Corner post of a daybed, at the wall. Heights are from the floor.

- Long rail, 25 mm thick, 305 to 425 mm, butts on the inner face, centred. M8 bolts cross the post at 340 and 390; a 10 x 40 mm dowel, half in each piece, sits at 365.
- Back panel, 22 mm thick, 505 to 840 mm, butts on the same face, centred. M6 bolts at 535 and 810; the same dowel at 672.5.
- End frame, 25 mm thick, 305 to 840 mm, is glued centrally to the front face. Its tenons, 9 thick, 32 high and 13 long, are centred at 329 and 816.
- A glide, 25 mm across and 3 thick, sits under the foot.
- A rolling bed passes 31 mm from the post's axis on the rail side, up to 148 mm high.
- Load: 1,250 N down from the rail; 250 N rearward from the back.
- Indoors, on show. 2,000 a year.

Bolts and tenons enter from two faces at the same heights, and that sets the section. The post is beech, 42 mm square. The mortises are 13.5 mm deep, and the 9 mm bolt hole runs on the axis, so 21 - 13.5 - 4.5 = 3 mm of wood is left between them. At 36 mm square the mortise would reach the hole.

The post is sawn from a planed blank, and a CNC router cuts the rest. The mortises keep round ends; their straight part is 30 mm long, so the 32 mm tenon's square corners just fit inside the curves. The top is at 850 mm, which leaves 14 mm of wood above the upper mortise.

Below 160 mm the post tapers to 32 mm at the foot. That is still wider than the glide, and the taper ends well below the lowest joint. At 42 mm, the inner face stays 10 mm clear of the rolling bed.

The part in CadQuery (millimetres):

```python
"""Rear left post."""

import cadquery as cq

POST, POST_TOP, POST_R, POST_CHAMFER = 42, 850, 4, 2
FOOT, TAPER_TOP = 32, 160
GLIDE_T = 3
RAIL_H = 120
RAIL_BOTTOM = 305
RAIL_BOLT_PITCH = 50
RAIL_Z = RAIL_BOTTOM + RAIL_H / 2
BACK_BOTTOM = 505
SHOULDER = 840
BACK_BOLT_PITCH = 275
BACK_Z = (SHOULDER + BACK_BOTTOM) / 2
FRAME_W = 50
FRAME_H, FRAME_Z = SHOULDER - RAIL_BOTTOM, (SHOULDER + RAIL_BOTTOM) / 2
PANEL_T, GROOVE_DEPTH, FIT, END_PLAY = 9, 10, 0.3, 0.5
TENON_L, TENON_SET_IN = 13, 8  # stops short of the bolts in the post
GROOVE_W = PANEL_T + FIT
TENON_W = FRAME_W - GROOVE_DEPTH - TENON_SET_IN
MORTISE_L = TENON_W - 2  # between the centres of its round ends, which locate the tenon's corners
MORTISE_Z = [FRAME_Z + s * (FRAME_H / 2 - TENON_SET_IN - TENON_W / 2) for s in (-1, 1)]
M8 = dict(d=8, pitch=1.25, hole=9, head=16, key=5, nut_d=12, nut_l=16)  # long rails
M6 = dict(d=6, pitch=1, hole=7, head=13, key=4, nut_d=10, nut_l=13)  # back and trundle
DOWEL_D = 10
DOWEL_DEPTH = 21


def row(count, pitch, middle=0):
    return [middle + (i - (count - 1) / 2) * pitch for i in range(count)]


def post_joints(end):
    """Height, bolt pitch and bolt of what meets a front (-1) or rear (1) post."""
    return [(RAIL_Z, RAIL_BOLT_PITCH, M8)] + [(BACK_Z, BACK_BOLT_PITCH, M6)] * (end > 0)


side = -1
end = 1

foot = cq.Sketch().rect(FOOT, FOOT).vertices().fillet(POST_R).reset()
shaft = cq.Sketch().rect(POST, POST).vertices().fillet(POST_R).reset()

piece = (
    cq.Workplane("XY", origin=(0, 0, GLIDE_T))
    .placeSketch(foot, shaft.moved(cq.Location(cq.Vector(0, 0, TAPER_TOP - GLIDE_T))))
    .loft(ruled=True)
)
piece = piece.union(
    cq.Workplane("XY", origin=(0, 0, TAPER_TOP))
    .placeSketch(shaft)
    .extrude(POST_TOP - TAPER_TOP)
)
piece = piece.faces(">Z").edges().chamfer(POST_CHAMFER)

mortises = (
    cq.Workplane("XZ", origin=(0, -end * POST / 2, 0))
    .pushPoints([(0, z) for z in MORTISE_Z])
    .slot2D(MORTISE_L + GROOVE_W, GROOVE_W, 90)
    .extrude(-end * (TENON_L + END_PLAY))
)
piece = piece.cut(mortises)

inner_face = cq.Workplane(cq.Plane((-side * POST / 2, 0, 0), (0, 1, 0), (-side, 0, 0)))
for middle, pitch, bolt in post_joints(end):
    piece = (
        piece.copyWorkplane(inner_face)
        .pushPoints([(0, z) for z in row(2, pitch, middle)])
        .hole(bolt["hole"])
    )
    piece = (
        piece.copyWorkplane(inner_face)
        .pushPoints([(0, middle)])
        .hole(DOWEL_D, DOWEL_DEPTH)
    )

result = piece
```
